- Ties the tops of a robot's four posts together, carries its head, and closes the top behind a front cover.
- Datum: frame's middle; y runs backward.
- Posts: 40 mm square, at x = ±112.5, y = -100 and 112, each with an M8 thread on its axis.
- Front cover's inside: y = -127.4 and x = ±242.4, with corners of about 47 mm radius; it wraps back to y = -85.
- Head's turning servo hangs below, axis at (0, -24), threads M2.5 x 6 at x = ±7, y = -6 and 11. A 19 mm boss comes down to it from above.
- The neck's foot sweeps 86 mm round that axis; two cables must pass outside it.
- Emergency stop at the rear: 22 mm panel type with 10 mm of thread, including a 4 mm nut.
- Each arm bends the frame with 75 N m; the head twists with up to 3 N m.
- 20 a year.

The outline is a T. In front it is 479 mm wide and fills the cover, with 1 mm of air ahead and 3 at each side. Behind y = -80 it shrinks to 265 mm, flush with the posts' outer faces.

I laser-cut it from 8 mm 6061-T6. The M8 countersinks are 4.65 mm deep and leave 3.35 mm of straight hole below. The servo's screws sit in 3 mm counterbores, so a 10 mm screw enters its thread by 5. A 22 mm hole gives the head's boss 1.5 mm all round.

The stop button is the awkward one: 8 mm of plate and a 4 mm nut need more than its 10 mm thread. A 32 mm recess, 3 mm deep, thins the plate to 5 there. The button stands at (65, 108), behind the neck's sweep. Two 20 mm holes, also outside that sweep, take rubber grommets for the cables.

The model, in build123d:

```python
"""Top plate."""

from dataclasses import dataclass
from build123d import *

MOUNT_X = 142.5  # each arm's mounting face, from the middle
POST = 40
SHOULDER_T = 10
POST_X, POST_YS = MOUNT_X - SHOULDER_T - POST / 2, (-100, 112)
POSTS = [(x, y) for x in (-POST_X, POST_X) for y in POST_YS]
TOP_T = 8
STOP_AT, STOP_RECESS = (65, 108), (32, 3)  # on the top plate's rear edge, behind the neck
SHIELD_Y = -130
SHIELD_DEPTH = 45
SHIELD_T = 2.6
SHIELD_WING = 245
GROMMET_HOLE = 20
PANEL_HOLE = 22.3
NECK_Y = -24
HORN_D = 19
SERVO_FACE_HOLES = [(x, y) for x in (-18, -35) for y in (-7, 7)]
NECK_GROMMETS = [(-45, 64), (22, 72)]
PITCHES = {2: 0.4, 2.5: 0.45, 3: 0.5, 4: 0.7, 5: 0.8, 6: 1, 8: 1.25}
CLEARANCE = {2: 2.4, 2.5: 2.9, 3: 3.4, 4: 4.5, 5: 5.5, 6: 6.6, 8: 9}
DOWN = (Align.CENTER, Align.CENTER, Align.MAX)


@dataclass(frozen=True)
class Holes:
    """Holes of one kind. At each place z points out of the metal."""
    places: list
    d: float
    depth: float
    tap: bool = False
    through: bool = True
    seat: tuple = ()  # counterbore: diameter, depth
    sink: float = 0  # 90 degree countersink: diameter
    fine: float = 0  # the pitch of a fine thread
    ream: bool = False

    pitch = property(lambda h: h.fine or PITCHES.get(h.d, 0))
    core = property(lambda h: h.d - h.pitch if h.tap else round(h.d - 0.2, 1) if h.ream else h.d)
    drilled = property(lambda h: h.depth if h.through else h.depth + 2 * h.pitch * h.tap + 0.6 * h.ream)


def drill(*kinds):
    """Cuts the holes into the part that is being built."""
    for h in kinds:
        mouth = [(h.sink / 2, 0.3), (h.sink / 2, 0), (h.d / 2, (h.d - h.sink) / 2)] if h.sink else [(h.seat[0] / 2, 0.3), (h.seat[0] / 2, -h.seat[1]), (h.d / 2, -h.seat[1])] if h.seat else [(h.d / 2, 0.3)]
        end = [(h.d / 2, -h.depth), (h.core / 2, -h.depth), (h.core / 2, -h.drilled), (0, -h.drilled)] if h.drilled > h.depth else [(h.d / 2, -h.depth - 0.5 * h.through), (0, -h.depth - 0.5 * h.through)]
        with Locations(*h.places):
            add(Solid.revolve(half_section((0, 0.3), *mouth, *end).face(), 360, Axis.Z), rotation=(0, 0, 50), mode=Mode.SUBTRACT)


def outline(*corners, plane=Plane.XY):
    """A polygon. A third number breaks that corner: a chamfer, or a radius if it is negative."""
    with BuildSketch(plane) as sketch:
        with BuildLine():
            Polyline(*[c[:2] for c in corners], close=True)
        make_face()
        for c in corners:
            if len(c) > 2:
                corner = sketch.vertices().sort_by_distance((*c[:2], 0))[0]
                chamfer(corner, c[2]) if c[2] > 0 else fillet(corner, -c[2])
    return sketch.sketch


def half_section(*corners):
    """Half the section of a round piece, from corners (r, z)."""
    return outline(*corners, plane=Plane.XZ)


def top_outline():
    """It fills the top of the shield, and carries the neck."""
    wing, front, x, rim = SHIELD_WING - SHIELD_T - 3, SHIELD_Y + SHIELD_T + 1, POST_X + POST / 2, SHIELD_Y + SHIELD_DEPTH
    side = [(wing, front, -44), (wing, rim + 5, -1), (x, rim + 5, -20), (x, POST_YS[1] + POST / 2, -3)]
    with BuildSketch() as plate:
        add(outline(*side, *[(-x, *rest) for x, *rest in side[::-1]]))
        with Locations((0, NECK_Y)):
            Circle(HORN_D / 2 + 1.5, mode=Mode.SUBTRACT)
        with Locations(*NECK_GROMMETS):
            Circle(GROMMET_HOLE / 2, mode=Mode.SUBTRACT)
        with Locations(STOP_AT):
            Circle(PANEL_HOLE / 2, mode=Mode.SUBTRACT)
    return plate.sketch


def top_holes():
    return [Holes([Pos(*p, TOP_T) for p in POSTS], CLEARANCE[8], TOP_T, sink=18.3),
            Holes([Pos(y, NECK_Y - x, TOP_T) for x, y in SERVO_FACE_HOLES], CLEARANCE[2.5], TOP_T, seat=(4.8, 3))]


with BuildPart() as top:
    extrude(top_outline(), amount=TOP_T, dir=(0, 0, 1))
    with Locations((*STOP_AT, TOP_T)):
        Cylinder(STOP_RECESS[0] / 2, STOP_RECESS[1], align=DOWN, mode=Mode.SUBTRACT)
    drill(*top_holes())

result = top.part
```
